- Holds and cools the 1 W LED of a microscope's upper lamp.
- Datum: the lamp's axis and lower face, heights upward.
- LED: on a 20 mm star with two M2 screws 8 mm either side of the axis. Its body stands 4.1 mm off the star's back. A 4 mm wide notch for the wires, in the star's left edge midway between the screws, reaches in to 7.2 mm from the axis.
- Lens: 20 mm body reaching up to 11.5 mm; the upper side of its 24 mm flange is at 3.5 mm. A 40 mm bezel with an M34 x 1 thread, from 3.5 to 9.5 mm, clamps it.
- Bracket: flat web 16.1 mm in front of the axis, with an M2.5 screw at 36 mm. Its cheeks, 33.4 mm apart, start at 21 mm. The cord enters through the left cheek at 28 mm.
- The stand's arm, behind, comes as near as 14.0 mm from the axis at height 23, 9.6 mm at 33 and 7.0 mm at 39.
- Hands aim the lamp with 4 N at the bezel.
- 3,000 a year.

The LED's heat has to reach the air, so the housing is solid aluminium behind the star. A 12 mm neck leads to a disc 32.2 mm across and 6 mm thick that adds cooling surface. The neck costs little: 1 W x 10 mm / (0.167 W/mm·K x 113 mm²) = 0.5 K. Black anodising radiates better than bare metal.

The gap round the neck is where the cord comes in; a 3 mm hole beside the neck takes the wires down to the LED.

The star's floor is at 16 mm, which leaves 0.4 mm between LED body and lens. Above the bezel the outside tapers from 36 to 24 mm, since a straight body would hit the bracket's cheeks.

The disc touches the web and takes the screw. It is cut flat 6.5 mm behind the axis; a full disc would run into the arm.

Apart from that flat and the holes, everything is round about one axis, so it is turned from 6061-T6 bar.

The model, in build123d:

```python
"""Lamp housing."""

from build123d import *

CUT = Mode.SUBTRACT
UP = (0, 0, 1)
BACK = (0, 1, 0)
COARSE = {2: 0.4, 2.5: 0.45, 3: 0.5, 4: 0.7, 5: 0.8, 6: 1, 8: 1.25, 12: 1.75}


def facing(at, direction):
    return Plane(at, z_dir=direction).location


STAR_HOLES = [(0, 8), (0, -8)]
BEZEL_H = 9.5
LAMP_THREAD = 34
LAMP_FLOOR = 16
LAMP_HEAD = (33, 39)
SHEET_T = 1.2
BRACKET_WEB = -17.3
LAMP_SCREW_Z = 36


def spin(*points, mode=Mode.ADD):
    """Revolves a half section of (diameter, z) points about z."""
    with BuildSketch(Plane.XZ) as section:
        Polygon(*[(d / 2, z) for d, z in points], align=None)
    revolve(section.sketch, Axis.Z, mode=mode)


def block(x, y, z, mode=Mode.ADD):
    with Locations((min(x), min(y), min(z))):
        Box(*(abs(b - a) for a, b in (x, y, z)), align=Align.MIN, mode=mode)


def drilled(at, along, d, depth, **more):
    return dict(at=tuple(at), along=tuple(along), d=d, depth=depth, **more)


def tapped(at, along, size, length, pitch=None):
    pitch = pitch or COARSE[size]
    return drilled(at, along, round(size - pitch, 2), length + 2 * pitch, tap=size, tap_depth=length, pitch=pitch)


def drill(holes):
    """Holes end in the drill's point; threads are plain at their major diameter."""
    for hole in holes:
        d, depth = hole.get("ream", hole["d"]), hole["depth"]
        with Locations(facing(hole["at"], hole["along"])):
            Cylinder(d / 2, depth, align=(Align.CENTER, Align.CENTER, Align.MIN), mode=CUT)
            if "tap" in hole:
                Cylinder(hole["tap"] / 2, hole["tap_depth"], align=(Align.CENTER, Align.CENTER, Align.MIN), mode=CUT)
            if "countersink" in hole:
                Cone(hole["countersink"] / 2, 0, hole["countersink"] / 2, align=(Align.CENTER, Align.CENTER, Align.MIN), mode=CUT)
            with Locations((0, 0, depth)):
                Cone(hole["d"] / 2, 0, 0.3 * hole["d"], align=(Align.CENTER, Align.CENTER, Align.MIN), mode=CUT)


SINK_D, SINK_FLAT, SINK_NECK = -2 * (BRACKET_WEB + SHEET_T), 6.5, 12
LAMP_HOLES = [
    *[tapped((x, y, LAMP_FLOOR), UP, 2, 4) for x, y in STAR_HOLES],
    drilled((-8.8, 0, LAMP_FLOOR), UP, 3, 8),
    tapped((0, -SINK_D / 2, LAMP_SCREW_Z), BACK, 2.5, 7),
]

low, high = LAMP_HEAD
with BuildPart() as lamp:
    spin((0, LAMP_FLOOR), (21, LAMP_FLOOR), (21, 3.5), (LAMP_THREAD - 1.4, 3.5), (LAMP_THREAD, 4.2), (LAMP_THREAD, BEZEL_H - 1.5), (LAMP_THREAD - 1.4, BEZEL_H - 1.5), (LAMP_THREAD - 1.4, BEZEL_H),
         (36, BEZEL_H), (24, 23), (SINK_NECK, 23), (SINK_NECK, low), (SINK_D, low), (SINK_D, high), (0, high))
    block((-20, 20), (SINK_FLAT, 20), LAMP_HEAD, CUT)
    drill(LAMP_HOLES)

result = lamp.part
```
